Dust and oil mist must be kept out where a small plastic hood, 20 × 25 mm at its base with 1.5 mm walls, sits on a milled aluminium flat. The hood's two M3 screws lie 8 mm either side of its middle, along the 25 mm side, in metal sleeves 4.5 mm across that hold hood and flat 1.6 mm apart. Six thin wires come up through a bush whose head is 6.5 mm across, 1.5 mm off the middle along the 20 mm side, and this must stay clear. The hood comes off for service. One seal goes in each motor, 4,000 a year.

The gap is set at 1.6 mm by the sleeves, so a flat seal 2 mm thick is squeezed by 0.4 mm, or 20%. NBR stands the oil mist, and a steel-rule die cuts the shape from sheet.

The outline follows the hood's 20 × 25 mm base. The web along its edge is 3.1 mm wide, twice the hood's wall, so the wall stays on rubber if the gasket shifts a little. Round each 4.7 mm sleeve hole the web runs inward as a land 8.6 mm across, with 1.95 mm of rubber on the hole's inner side, since the screw holes need sealing too.

What remains open in the middle is 13.8 mm long and at least 7.4 mm wide between the two screw lands. The bush's head sits 1.5 mm off the line between the screws, which leaves 0.59 mm between it and each land. The lands bulge by about 0.3 mm when they are squeezed, so the head stays clear. Lands 9.6 mm across would put 2.45 mm of rubber inside each hole, but they would leave only 0.09 mm beside the head against a bulge of about 0.4 mm, and so press on it by about 0.3 mm.

CAD program (OpenSCAD, mm):

```openscad
// Feedback exit gasket.

$fn = 96;

LAND_W = 8.6;  // across the land round each screw; squeezed, it still clears the bush's head
GASKET_T = 2;
GASKET_WEB = 3;
LIMITER_HOLE = 4.7;

// feedback cap
cap_length = 20;
cap_base = 25;
cap_screw = 8;

eps = 0.01;

module land() {
    hull()
        for (y = [0, 6])
            translate([0, cap_screw + y]) circle(d = LAND_W);
}

module window() {
    offset(r = 0.8) offset(delta = -0.8)
        difference() {
            square([cap_length - 2 * GASKET_WEB - 0.2, cap_base - 2 * GASKET_WEB - 0.2], center = true);
            land();
            mirror([0, 1]) land();
        }
}

module gasket() {
    difference() {
        linear_extrude(GASKET_T)
            offset(r = 1) square([cap_length - 2, cap_base - 2], center = true);
        translate([0, 0, -eps])
            linear_extrude(GASKET_T + 2 * eps) {
                window();
                for (y = [cap_screw, -cap_screw])
                    translate([0, y]) circle(d = LIMITER_HOLE);
            }
    }
}

gasket();
```
